The first thing that a person or shelf meets when a cleaning robot runs into them. It gives way, trips a sensor and passes on the knock.

Measured from drive axle, centre plane and floor:
- Nose wall: 416 ahead in the middle, front radius 1,100, corner radii 104 (left) and 66 (right).
- Height: a guard ends at 44, a cover starts at 89. On the flanks the cover reaches lower, from 308 ahead (left) and 238 ahead (right) backward, and the bumper's ends lap over it.
- On the left a hatch starts 290 ahead; on the right cover the flank to 250 ahead or further.
- Two sprung guide screws, shoulder 8, thread M6, at ±130, height 60. Their shoulders end 394 ahead.
- It moves back 5, also at one end only, onto rubber stops at ±88 and ±190, heights 70 to 77. Their noses stand 0.4 to 1 outside the nose wall, and give 3.5 more in a hard knock.
- Behind each guide, a forked light barrier: gap 9.2 wide, mouth 382 ahead, heights 79 to 89.
- Worst knock: 90 kg at 1.2 m/s, 65 J.
- 4,000 a year.

The piece must take dents and spring back, so I mould it in polypropylene with a front wall of about 4 mm. It is one band round the nose, from 45 to 88 mm high, and stands up to 10 mm outside the nose wall. A flange turned inward along the top stiffens it. The underside is open, so the tool pulls straight up and down.

The left end stops 300 mm ahead of the axle, clear of the hatch. The right end runs back to about 230 mm. Over the last 22 mm of each end the top flange is cut back, to pass the cover's edge. 15 mm would be enough for 5 mm of travel, but in a hard knock the bumper moves 8.5 mm, and the flange would strike the cover by about 2.5 mm. A hard knock at one end asks for more: the bumper turns about the far guide, 320 mm from the last rubber stop and about 400 mm from the struck end, which so moves 8.5 x 400 / 320 = 10.6 mm. The flange then still ends about 2 mm ahead of the cover's rounded edge.

Ahead of each guide a pocket traps the M6 nut, so nobody has to hold it. Plastic under a tight screw creeps and loosens. A 7.9 mm hole, drilled from behind after moulding because it lies across the tool's pull, therefore takes a pressed-in steel sleeve, on which the screw's shoulder seats.

Each pocket carries a flag, 6 mm wide and 2 mm thick, that ends just ahead of the light barrier. At full stroke it reaches 4.6 mm into the gap, so the barrier's beam has to lie near its mouth, and between 86 and 88 mm high, or the flag misses it. How the band takes 65 J has to be tested.

The part in build123d (millimetres):

```python
"""Bumper."""

import math
from build123d import *

SIDES = (1, -1)
WALL = 3
BASE_Z0 = 45
BASE_PLAN = [(-14, -429, 1100), (246, -386, 104), (259, 166, 122), (-251, 166, 122), (-274, -393, 66)]
BUMPER_TOP = 88
BUMPER_PROUD = 9
BUMPER_ENDS = {1: -300, -1: -230}
GUIDE_X = 130
GUIDE_Z = 60
GUIDE_TAB = -366
GUIDE_L = 30
GUIDE_WASHER = 1.6
GUIDE_WALL = GUIDE_TAB + GUIDE_WASHER - GUIDE_L
GUIDE_SLEEVE, SLEEVE_HOLE = (8, 16, 1), 7.9  # a steel sleeve, pressed into the bumper's wall, takes the screw's shoulder: diameter, flange and its thickness


def tan(angle):
    return math.tan(math.radians(angle))


def facing(origin, normal, along=None):
    """A work plane; its x is level, unless given."""
    normal = Vector(normal).normalized()
    level = Vector(0, 0, 1).cross(normal)
    return Plane(origin, along or (level if level.length > 1e-6 else (1, 0, 0)), normal)


def moved(plane, x=0, y=0, z=0):
    return Plane(plane.from_local_coords((x, y, z)), plane.x_dir, plane.z_dir)


def side(x=0, y=0, z=0):
    """The plane whose coordinates are y and z, and whose normal is +x."""
    return moved(Plane.YZ, y, z, x)


def span(x0, x1, y0, y1, r=0):
    return [(x0, y0, r), (x1, y0, r), (x1, y1, r), (x0, y1, r)]


def outline(corners, grow=0, plane=Plane.XY):
    """A closed wire through corners (x, y) or (x, y, radius), moved outward by grow."""
    points = [Vector(c[0], c[1]) for c in corners]
    following = points[1:] + points[:1]
    hand = math.copysign(1, sum(a.cross(b).Z for a, b in zip(points, following)))
    ways = [(b - a).normalized() for a, b in zip(points, following)]
    bends = []
    for k, corner in enumerate(corners):
        a, b = ways[k - 1], ways[k]
        turn = math.atan2(a.cross(b).Z, a.dot(b))
        tip = points[k] + Vector(a.Y + b.Y, -a.X - b.X) * (hand * grow / (1 + a.dot(b)))
        r = max(corner[2] + grow * math.copysign(1, turn * hand), 0.2) if len(corner) > 2 and corner[2] else 0
        leg = r * math.tan(abs(turn) / 2)
        bends.append((tip - a * leg, tip + (b - a).normalized() * (r / math.cos(turn / 2) - r) if r else None, tip + b * leg))
    edges = []
    for (start, middle, end), (onward, _, _), way in zip(bends, bends[1:] + bends[:1], ways):
        assert (onward - end).dot(way) > -1e-5, f"the radii at {tuple(end)} overlap"
        if middle is not None:
            edges.append(Edge.make_three_point_arc(*map(plane.from_local_coords, (start, middle, end))))
        if (onward - end).length > 1e-5:
            edges.append(Edge.make_line(*map(plane.from_local_coords, (end, onward))))
    return Wire(edges)


def stack(corners, levels, plane=Plane.XY):
    """A ruled loft of one outline through levels (height, grow)."""
    return Solid.make_loft([outline(corners, grow, plane.offset(z)) for z, grow in levels], ruled=True)


def slab(corners, z0, z1, plane=Plane.XY, draft=0, grow=0):
    """An extrusion from z0 to z1 that narrows by its draft."""
    if draft:
        return stack(corners, [(z0, grow), (z1, grow - abs(z1 - z0) * tan(draft))], plane)
    return Solid.extrude(Face(outline(corners, grow, plane.offset(z0))), plane.z_dir * (z1 - z0))


def spun(profile, plane=Plane.XY):
    """A profile of corners (radius, height), revolved about the plane's normal."""
    return Solid.revolve(Face(outline(profile, 0, Plane(plane.origin, plane.x_dir, -plane.y_dir))), 360, Axis(plane.origin, plane.z_dir))


def rod(d, z0, z1, plane=Plane.XY, draft=0):
    """A round boss or hole, d across at z0, that narrows toward z1 by its draft."""
    return spun([(0, z0), (d / 2, z0), (d / 2 - abs(z1 - z0) * tan(draft), z1), (0, z1)], plane)


def cut(*tools):
    add(list(tools), mode=Mode.SUBTRACT)


def join(*features):
    add(list(features))


GUIDES = [facing((s * GUIDE_X, GUIDE_WALL, GUIDE_Z), (0, 1, 0)) for s in SIDES]
SLEEVES = [plane.offset(-GUIDE_SLEEVE[2]) for plane in GUIDES]


def bumper_blank():
    skin = stack(BASE_PLAN, [(BASE_Z0, BUMPER_PROUD - 1.5), (BASE_Z0 + 7, BUMPER_PROUD + 1), (BUMPER_TOP - 10, BUMPER_PROUD + 0.4), (BUMPER_TOP, 3.7)])
    room = stack(BASE_PLAN, [(BASE_Z0 - 1, BUMPER_PROUD - 3), (BUMPER_TOP - 11, BUMPER_PROUD - 3.6), (BUMPER_TOP - WALL, 2)])
    with BuildPart() as bumper:
        join(skin)
        cut(room, slab(BASE_PLAN, BUMPER_TOP - 5, BUMPER_TOP + 1, draft=2, grow=-5))
        for s in SIDES:
            end = BUMPER_ENDS[s]
            cut(slab([(end - 14, BASE_Z0 - 2), (end + 1, BASE_Z0 - 1, 12), (end - 1.5, BUMPER_TOP + 1, 12), (end - 14, BUMPER_TOP + 2), (end - 14, 120), (250, 120), (250, 20), (end - 14, 20)], 0, s * 320, side()))
            # the top flange is cut back, to pass the cover's edge in a hard knock at one end
            cut(slab(BASE_PLAN, BUMPER_TOP - 6, BUMPER_TOP + 2, draft=1, grow=2.4) & slab(span(0, s * 320, end - 22, end + 5), BUMPER_TOP - 7, BUMPER_TOP + 3, draft=1))
            # a pocket that traps the guide's nut, and the flag for the sensor
            x, back = s * GUIDE_X, GUIDE_WALL - GUIDE_SLEEVE[2]
            pocket = slab(span(x - 8.5, x + 8.5, -430, back), BUMPER_TOP, GUIDE_Z - 9, draft=0.5, grow=0.25).cut(slab(span(x - 5.3, x + 5.3, -435, back - WALL + 0.15), GUIDE_Z - 10, BUMPER_TOP - WALL, draft=0.5))
            join(pocket & stack(BASE_PLAN, [(BASE_Z0, BUMPER_PROUD - 1.5), (BUMPER_TOP - 10.5, BUMPER_PROUD - 1.5), (BUMPER_TOP, 1)]), slab(span(x - 3, x + 3, back - 1, GUIDE_WALL + 12), BUMPER_TOP, BUMPER_TOP - 2, draft=1))
    return bumper.part


with BuildPart() as bumper:
    join(bumper_blank())
    cut(*(rod(SLEEVE_HOLE, 1, -WALL - 1, plane) for plane in SLEEVES))

result = bumper.part
```
